This link joins a picking arm's roll joint to its wrist pitch joint, whose axes cross at right angles; that crossing is the datum. The roll joint's output flange, 69 mm across, has its face 142.6 mm back, with six radial M3 threads 145.6 mm back and, midway between two of them, a 3 mm pin that stands 1.5 mm out of the rim. Along the pitch axis lies the pitch gear, 55 mm in diameter, from 44 to 62 mm, with six M3 bolts on a 49 mm circle. Its motor, 55 mm in diameter, stands parallel to it 92 mm back, joined by a belt beyond 70 mm. Below 43 mm the wrist swings 124° each way with a 78 mm tool flange whose face is 61.5 mm out. The heads of the wrist's four M3 screws turn above that, up to 46 mm, within a 68 mm circle. Wires run from the roll joint to the gear. Either joint peaks at 19 N m. Damp air, hard knocks, 300 a year.

The shape is a hollow barrel that rises into a flat head beside the wrist. At 300 a year that suits a sand casting in A356, parted on its plane of symmetry, with mouth, head and deck milled. Most walls are 3.2 mm, for the sand; 19 N m of twist puts under 1 MPa into the 3.7 mm wall round the mouth.

A flat deck at 65 mm carries the belt drive. The gear drops into a 55.04 mm bore from below and is bolted against the 3 mm left under the deck. The motor hangs through a 58 mm opening, and a 9 mm hole lets the wires up. The hole lies 57 mm back, which leaves 1.5 mm of deck between the two; 1 mm further back, only 0.5 mm would be left, which can break out in milling. The motor's plate needs its wire hole 57 mm back too, which I ask of its designer.

The step under the head limits the swing. Straight across at 54 mm back, it would meet the tool flange before the wrist reached 124°. I sweep both its corners back by 34°, which leaves 1.5 mm at 124°. The deck stays open for assembly, with threads for a cover.

CAD program (build123d, mm):

```python
"""Forearm. The origin is where the two axes cross; Y points up the pitch axis to the deck, Z along the roll axis to the wrist."""

import functools
import math
from types import SimpleNamespace as Sizes
from build123d import *

FOREARM = 227.6
WRIST_SWING = 124  # each way from straight
PITCH = {2: 0.4, 2.5: 0.45, 3: 0.5, 4: 0.7, 5: 0.8, 6: 1, 12: 1.75}
CLEAR = {2: 2.4, 2.5: 2.9, 3: 3.4, 4: 4.5, 5: 5.5, 6: 6.6}
SLIP = 0.04  # the gear's bore is so much wider than the gear
LEAD = 0.5  # lead-in chamfer
SUNK_HEAD = 2.24  # ISO 10642 head, in diameters


def module(**given):
    m = Sizes(**given)
    m.floor = 4 - m.ring  # of the flexspline's cup
    m.back = -(m.ring + m.spline)  # the gear's rear face
    m.wall = m.back - 8.5  # rear of the housing's bearing wall
    m.winding = m.wall - 1  # front of the stator
    m.rear = m.winding - m.stator_length - 2.5  # the housing's rear face
    m.cap = m.rear - CAP_THICK
    m.board = m.cap - STANDOFF_LENGTH
    m.shaft_end = m.cap - 13.5
    m.head = m.barrel / 2 - 1  # radius of the seam screws' heads
    return m


CAP_THICK = 7
STANDOFF_LENGTH = 17
SMALL = module(barrel=78, seat=69, cored=65, body=55, gear=55, ring=12, spline=6, hub=39, flex=35.6, ratio=100, tie_pcd=49, ties=6, tie_start=0,
               tie_length=45, stator=38, stator_bore=26, stator_length=15, pilot=44, seat_front=-14, seat_rear=-21, host_end=-2,
               flange_rear=1, flange_front=7, next_end=-1, next_row=4, seam_screws=6, seam_start=0, pin_angle=30,
               output_pcd=28, output_screws=6, output_thread=3, output_seat=4)
MOUNT_PCD = 62.5
PIN = 3
PIN_WAY = 3.1
MOUNT_PIN_DEPTH = 3.5
STANDOFF_THREAD = 4
BAND_THICK = 0.5
BAND_PLAY = 0.3
SILVER_BAND = 23
FOREARM_BAND_START = -14
J4_Z = 78
J5_Y = 44
WALL = 3.2
SLIM = SMALL.barrel / 2
FOREARM_ROOT, HEAD_TOP = J4_Z + FOREARM_BAND_START + SILVER_BAND - FOREARM, 91
FOREARM_ROWS = [(-SLIM, FOREARM_ROOT, SLIM, FOREARM_ROOT, SLIM, 2, 0.5, 5), (-SLIM, -137, SLIM, -138, SLIM, 2, 0.5, 4), (-37, -124, 62, -134, 40, 2.2, 0.5, WALL),
                (-31, -102, 87, -119, 41, 2.6, 0.6, WALL), (-19, -76, HEAD_TOP, -92, 41, 2.6, 0.6, WALL), (4, -58, HEAD_TOP, -66, 40, 2.4, 0.48, WALL),
                (28, -52, HEAD_TOP, -44, SLIM, 2.1, 0.28, WALL), (28, -24, HEAD_TOP, -22, SLIM, 2.1, 0.28, WALL), (28, 0, HEAD_TOP, 0, SLIM, 2.1, 0.28, WALL)]
WRIST_TOP = J5_Y - 1
HEAD_UNDER = WRIST_TOP + 0.5
HEAD_STEP = -54
DECK = 65
DECK_THICK = 6
STEP_SWEEP, SWEEP_LENGTH, SWING_PLAY = WRIST_SWING - 90, 50, 1.5  # the step's corners are swept back, and clear the tool flange at both ends of the wrist's swing
HEAD_RECESS, HEAD_RECESS_TOP, HEAD_OPENING = 70, 47, 42
BELT_SPAN = 92
MOTOR_OPENING = 58
PLATE_SCREWS = [(x, z) for x in (-17, 17) for z in (-49, -63)]
COVER_SCREWS = [(x, z) for x in (-27, 27) for z in (-32, -57)]
WIRE_HOLE = 9
WIRE_HOLE_Z = -57  # leaves 1.5 of deck before the motor's opening
WRIST_SEAL, WRIST_SEAL_CORD, WRIST_SEAL_DEPTH = 71, 2, 1.25  # a greased O-ring, squeezed 12% on the wrist's rim
ENCODER_POSTS = [(x, -35) for x in (-8, 8)]  # between the belt's strands
UP, DOWN = (Align.CENTER, Align.CENTER, Align.MIN), (Align.CENTER, Align.CENTER, Align.MAX)
CUT, FLIP = Mode.SUBTRACT, Rot(180, 0, 0)


def chamfered(points):
    """Corners (diameter, z) or (diameter, z, chamfer) as plain points."""
    out = []
    for before, here, after in zip(points[-1:] + points[:-1], points, points[1:] + points[:1]):
        if len(here) == 2:
            out.append(tuple(here))
            continue
        for other in (before, after):
            share = here[2] / math.hypot((other[0] - here[0]) / 2, other[1] - here[1])
            out.append((here[0] + (other[0] - here[0]) * share, here[1] + (other[1] - here[1]) * share))
    return out


def half_section(*points):
    """The sketch of a round piece's half section, to be revolved about Z."""
    with BuildSketch(Plane.XZ) as half:
        Polygon(*[(d / 2, z) for d, z in chamfered(list(points))], align=None)
    return half.sketch


def turned(*points):
    """The same as a solid, for features that stand off the piece's own axis."""
    return Solid.revolve(half_section(*points).face(), 360, Axis.Z)


def polar(radius, angle):
    return radius * math.cos(math.radians(angle)), radius * math.sin(math.radians(angle))


def circle_of(count, pcd, start=0):
    return [polar(pcd / 2, start + 360 * k / count) for k in range(count)]


def around(count, radius, z, start=0):
    """Places on a cylinder, with their Z pointing outward."""
    return [Rot(0, 0, start + 360 * k / count) * Pos(radius, 0, z) * Rot(0, 90, 0) for k in range(count)]


def drilled(places, d, depth):
    with Locations(*places):
        Cylinder(d / 2, depth, align=DOWN, mode=CUT)


def tapped(places, d, depth):
    """A blind thread, drilled two pitches deeper."""
    with Locations(*places):
        add(turned((0, 0), (d, 0), (d, -depth), (d - PITCH[d], -depth), (d - PITCH[d], -depth - 2 * PITCH[d]), (0, -depth - 2 * PITCH[d])), mode=CUT)


def sunk(places, d, depth, above=1):
    """Clearance and countersink for an ISO 10642 screw whose head's top lies at each place."""
    cone = (SUNK_HEAD * d - CLEAR[d]) / 2
    with Locations(*places):
        add(turned((0, above), (SUNK_HEAD * d + 2 * above, above), (CLEAR[d], -cone), (CLEAR[d], -depth), (0, -depth)), mode=CUT)


def blend(rows, t):
    """The row at t (0 to 1) on the cubic B-spline that the rows control."""
    spans = len(rows) - 3
    knots = [0] * 3 + [k / spans for k in range(spans + 1)] + [1] * 3
    first = max(min(int(t * spans), spans - 1), 0)
    near = rows[first:first + 4]
    for level in (1, 2, 3):
        shares = [(t - knots[first + k + level]) / (knots[first + k + 4] - knots[first + k + level]) for k in range(4 - level)]
        near = [[a + (b - a) * s for a, b in zip(p, q)] for p, q, s in zip(near, near[1:], shares)]
    return near[0]


def skin_point(rows, t, turn):
    u0, v0, u1, v1, half, full, widest, _ = blend(rows, t)
    c, s = math.cos(turn), math.sin(turn)
    size = (abs(c) ** full + abs(s) ** full) ** (1 / full)
    share = widest - c / size / 2 + (0.5 - widest) * (c / size) ** 2
    return Vector(u0 + (u1 - u0) * share, v0 + (v1 - v0) * share, half * s / size)


def flowing(rows, plane, hollow=False, domed=False):
    """A smooth link lofted through its rows, or the room inside its walls. domed: the last section sweeps round to close the end."""
    count, step, net = 4 * len(rows), 0.001, []
    for t in (k / count for k in range(count + 1)):
        net.append([])
        across = skin_point(rows, t, math.pi) - skin_point(rows, t, 0)
        sense = math.copysign(1, across.cross(skin_point(rows, t + step, math.pi) - skin_point(rows, t - step, math.pi)).Z)
        for turn in (math.pi * k / 20 for k in range(21)):
            point = skin_point(rows, t, turn)
            if hollow:
                along = skin_point(rows, t + step, turn) - skin_point(rows, t - step, turn) if 0 < t < 1 else Vector(0, 0, sense).cross(across)
                about = skin_point(rows, t, turn + step) - skin_point(rows, t, turn - step)
                point += along.cross(about).normalized() * sense * blend(rows, t)[7]
            net[-1].append(point)
    upper = Face.make_surface_from_array_of_points(net, tol=0.03, min_deg=3, max_deg=5)
    faces = [upper, upper.mirror(Plane.XY)]
    for row in (net[0], net[-1]):
        rim = [face.edges().sort_by_distance(Vector(row[10].X, row[10].Y, side * row[10].Z))[0] for face, side in zip(faces, (1, -1))]
        faces.append(Face.revolve(rim[0], 180, Axis.X.reverse()) if domed and row is net[-1] else Face(Wire(rim)))
    return plane * Solid(Shell(faces)).fix()


def mouth(gear, m, host, length, pin, end=None):
    """Where a link takes a module's housing (host) or its output flange, whose pin lies at that angle. Z points out of the link; z = 0 is the end face."""
    end = (m.host_end if host else m.next_end) if end is None else end
    row = None if host else m.next_row  # a small module's housing has no radial screws
    return Sizes(at=gear * Pos(0, 0, end) * (Rot() if host else FLIP), m=m, length=length and abs(length - end), depth=abs((m.seat_rear if host else m.flange_front) - end),
                 neck=m.barrel - 2 * BAND_THICK - (SLIP if host else 2 * BAND_PLAY), row=length and row and abs(row - end), pin=pin if host else -pin)


def add_neck(o):
    with Locations(o.at):
        add(turned((0, 0), (o.neck, 0, LEAD), (o.neck, -o.length), (0, -o.length)))


def seam_places(o):
    return [o.at * p for p in around(o.m.seam_screws, o.m.head, -o.row, o.m.seam_start)]


def mount_pin(o):
    return o.at * Pos(*polar(MOUNT_PCD / 2, o.pin), -o.depth)


def bore_seat(o):
    """With radial screws the module's pin runs into a slot of the neck; with axial ones the pin stands in the seat's floor."""
    with Locations(o.at):
        add(turned((0, 1), (o.m.seat + 2 * LEAD + 2, 1), (o.m.seat, -LEAD), (o.m.seat, -o.depth), (0, -o.depth)), mode=CUT)
    if o.row:
        sunk(seam_places(o), 3, 5, above=0.5)
        with Locations(o.at * Rot(0, 0, o.pin) * Pos(o.m.head - 2, 0, 0)):
            Box(8, PIN_WAY, o.row + PIN - 1, align=DOWN, mode=CUT)
    else:
        drilled([mount_pin(o)], PIN, MOUNT_PIN_DEPTH)


def core_end(o, d, depth):
    return o.at * Solid.make_cylinder(d / 2, depth + 1, Plane.XY.offset(-depth))


TO_Y = Rot(-90, 0, 0)
J4_IN_FOREARM = Pos(0, 0, J4_Z - FOREARM)
J5_IN_FOREARM = Pos(0, J5_Y, 0) * Rot(90, 0, 0)
FOREARM_MOUTH = mouth(J4_IN_FOREARM, SMALL, False, FOREARM_BAND_START + SILVER_BAND, SMALL.pin_angle)


@functools.cache
def forearm_skin():
    return flowing(FOREARM_ROWS, Plane.YZ, domed=True)


def on_deck(points, y=DECK):
    return [Pos(x, y, z) * TO_Y for x, z in points]


def step_line(behind=0):
    """The step under the forearm's head as (x, z), or the line that lies so far behind it."""
    sin, cos = math.sin(math.radians(STEP_SWEEP)), math.cos(math.radians(STEP_SWEEP))
    z = HEAD_STEP - behind
    knee = (-z * cos - SLIM - SWING_PLAY - behind) / sin
    half = [(knee, z), (knee + SWEEP_LENGTH * cos, z - SWEEP_LENGTH * sin)]
    return [(-x, z) for x, z in reversed(half)] + half


def wrist_space(wall=0):
    """What the forearm leaves free for the wrist to swing in, grown by a wall."""
    step = step_line(wall)
    with BuildPart() as space:
        with BuildSketch(Plane.XZ.offset(-HEAD_UNDER - wall)):
            Polygon(*step, (step[-1][0], 100), (step[0][0], 100), align=None)
        extrude(amount=100)
    return space.part


@functools.cache
def forearm_room():
    with BuildPart() as room:
        add(flowing(FOREARM_ROWS, Plane.YZ, hollow=True, domed=True))
        with Locations((0, 0, HEAD_STEP - WALL)):
            Box(200, 200, 200, align=UP, mode=CUT)
        add(wrist_space(WALL), mode=CUT)
        with Locations(on_deck([(0, 0)], DECK - DECK_THICK)):
            Box(200, 400, 100, align=UP, mode=CUT)
        add(core_end(FOREARM_MOUTH, SMALL.cored, FOREARM_MOUTH.length + 0.5))
        with Locations(on_deck([(0, -BELT_SPAN)], DECK - DECK_THICK - 1)):
            Cylinder(MOTOR_OPENING / 2 - 2, DECK_THICK + 4, align=UP)
    return room.part


UNDER_HEAD = Pos(0, HEAD_UNDER, 0) * Rot(90, 0, 0)

with BuildPart() as forearm:
    add(forearm_skin())
    with Locations(on_deck([(0, 0)])):
        Box(200, 400, 100, align=UP, mode=CUT)
    add(wrist_space(), mode=CUT)
    add_neck(FOREARM_MOUTH)
    add(forearm_room(), mode=CUT)
    bore_seat(FOREARM_MOUTH)
    ledge, recess = SMALL.back, J5_Y - HEAD_RECESS_TOP
    with Locations(J5_IN_FOREARM):
        add(turned((0, 1), (HEAD_RECESS, 1), (HEAD_RECESS, recess), (SMALL.gear + SLIP, recess, LEAD), (SMALL.gear + SLIP, ledge), (HEAD_OPENING, ledge),
                   (HEAD_OPENING, -30), (0, -30)), mode=CUT)
    drilled([UNDER_HEAD], WRIST_SEAL + 2 * WRIST_SEAL_CORD, WRIST_SEAL_DEPTH)
    drilled(on_deck(circle_of(SMALL.ties, SMALL.tie_pcd)), CLEAR[3], DECK_THICK)
    drilled(on_deck([(0, -BELT_SPAN)]), MOTOR_OPENING, DECK_THICK + 0.5)
    drilled(on_deck([(0, WIRE_HOLE_Z)]), WIRE_HOLE, 14)
    tapped(on_deck(PLATE_SCREWS + COVER_SCREWS), 3, 7)
    tapped(on_deck(ENCODER_POSTS), 2.5, STANDOFF_THREAD + 0.7)

result = forearm.part
```
